In the steering unit of a field robot's wheel, this part holds the cup of the lower taper roller bearing, and comes off downward to free a worm wheel. The datum is the steering axis at the underside of the aluminium housing. The housing has a 72 mm bore, and M4 threads 31 mm outward and 29 mm to each side, and 17 mm inward and 37.5 mm to each side. Its underside spans 86 mm, from 40 mm inward to 62.5 mm outward. The cup is 52 mm across and 13 mm wide, and its back must sit 9.75 mm up. Above, the worm wheel's 44 mm hub reaches down to 12 mm and its 70 mm rim to 20 mm. A sensor cap goes underneath, with a 51.9 mm pilot 1.5 mm high and four M3 screws on a 60.5 mm circle. The cup brings up to 7.6 kN sideways and 2.4 kN upward. 120 a year.

The bearing pushes sideways and up, so the ring should pass both forces straight into the housing and leave its screws nearly idle. A round body, 71.97 mm across, slides into the 72 mm bore and takes the side force. A 5 mm flange below is drawn against the housing by the upward force.

The cup is pressed into a 51.97 mm seat and backs onto a 3.25 mm shoulder. Side pressure is 7,600 / (52 × 13) = 11 MPa, and the shoulder shears at 2,400 / (π × 52 × 3.25) = 4.5 MPa, so 6061-T6 is enough. The shoulder's 45 mm bore clears the worm wheel's hub, and the ring ends 7 mm below the rim.

The seat runs out at the bottom, so the cap's pilot centres in the same bore as the bearing. The 10 mm wall between bore and seat has room for the M3 threads.

Body and seat are turned in 6061 bar; the flange is then milled to 77 × 86 mm and sunk for four M4 screws.

The part in CadQuery (millimetres):

```python
"""Bearing ring. Carries the lower cup, and unscrews to free the worm wheel; the preload draws its flange onto the housing.
Z = 0 is the flange's underside, 5 below the brief's datum, and +X points outward; heights among the constants count from the ground."""

from math import cos, radians, sin
import cadquery as cq


def ring_of(count, circle, first=0):
    """Points evenly spaced on a bolt circle."""
    return [(circle / 2 * cos(radians(first + 360 * k / count)), circle / 2 * sin(radians(first + 360 * k / count))) for k in range(count)]


PITCH = {3: 0.5, 4: 0.7, 5: 0.8, 6: 1, 8: 1.25, 10: 1.5, 16: 2}
TAP_DRILL = {3: 2.5, 4: 3.3, 5: 4.2, 6: 5, 8: 6.8, 10: 8.5, 16: 14}
CLEAR = {3: 3.4, 4: 4.5, 5: 5.5, 6: 6.6, 8: 9, 10: 11, 16: 17.5}
SUNK_HEAD = 2.24  # ISO 10642 head, in diameters
SLIP = 0.03
LEAD_IN = 0.5
BEARING_D = 52
CUP_SEAT = BEARING_D - 0.03
MILLED_R = 11
SHIM_T = 0.5
WHEEL_HUB_L = 29
LOWER_TAPER = (25, 16.25, 15, 13)
UPPER_SEAT_Z = 336
WHEEL_SPACER_L = 3
CAVITY_TOP = UPPER_SEAT_Z - WHEEL_SPACER_L
STACK_Z = CAVITY_TOP - WHEEL_HUB_L - WHEEL_SPACER_L
LOCK_Z = STACK_Z - SHIM_T - LOWER_TAPER[2]
LOWER_SEAT_Z = LOCK_Z + LOWER_TAPER[1]
HOUSING_HALF, HOUSING_Z, CAVITY_D, SHOULDER_D = 35, 292, 72, 45
HOUSING_SIDE = [(21, HOUSING_HALF, MILLED_R), (7, 43, 20), (-21, 43, 8), (-40, 14, 20)]
RING_Z, RING_TOP, RING_SCREWS, RING_EAR = 287, 305, ring_of(4, 60.5, 45), 6
RING_BOLTS = [(u, side * v) for u, v in ((31, 29), (-17, 37.5)) for side in (1, -1)]


def slab(points, thickness):
    """Extrudes a closed outline through (x, y, corner radius)."""
    body = cq.Workplane("XY").polyline([p[:2] for p in points]).close().extrude(thickness)
    for x, y, radius in points:
        corner = cq.selectors.NearestToPointSelector((x, y, thickness / 2))
        body = body.edges("|Z").edges(corner).fillet(radius)
    return body


def turned(profile):
    """Revolves (radius, height) points about the Z axis."""
    return cq.Workplane("XZ").polyline(profile).close().revolve(360, (0, 0, 0), (0, 1, 0))


def drilled_depth(m, thread):
    return thread + 3 * PITCH[m]


def tapped(body, points, m, thread):
    """Blind tapped holes, with the tap drill's run-out."""
    core, deep = TAP_DRILL[m] / 2, drilled_depth(m, thread)
    tool = turned([(0, 0), (m / 2, 0), (m / 2, thread), (core, thread), (core, deep), (0, deep + 0.6 * core)])
    for x, y in points:
        body = body.cut(tool.translate((x, y, 0)))
    return body


def housing_plan(end, radius=0):
    side = [(end, HOUSING_HALF, radius), *HOUSING_SIDE]
    return side + [(u, -v, r) for u, v, r in side[::-1]]


RING_T, RING_H, RING_R = HOUSING_Z - RING_Z, RING_TOP - RING_Z, (CAVITY_D - SLIP) / 2
RING_PLAN = housing_plan(RING_BOLTS[0][0] + RING_EAR, RING_EAR)
RING_OUTSIDE = [(RING_R, RING_T), (RING_R, RING_H - LEAD_IN), (RING_R - LEAD_IN, RING_H)]
RING_INSIDE = [(CUP_SEAT / 2 + LEAD_IN, 0), (CUP_SEAT / 2, LEAD_IN), (CUP_SEAT / 2, LOWER_SEAT_Z - RING_Z), (SHOULDER_D / 2, LOWER_SEAT_Z - RING_Z), (SHOULDER_D / 2, RING_H)]

part = (
    slab(RING_PLAN, RING_T)
    .union(turned([(0, RING_T), *RING_OUTSIDE, (0, RING_H)]))
    .cut(turned([(0, 0), *RING_INSIDE, (0, RING_H)]))
)

# Clearance holes for ISO 10642 screws, sunk at the underside
part = (
    part.faces("<Z")
    .workplane(origin=(0, 0, 0))
    .pushPoints(RING_BOLTS)
    .cskHole(CLEAR[4], SUNK_HEAD * 4, 90)
)
part = tapped(part, RING_SCREWS, 3, 10)

result = part
```
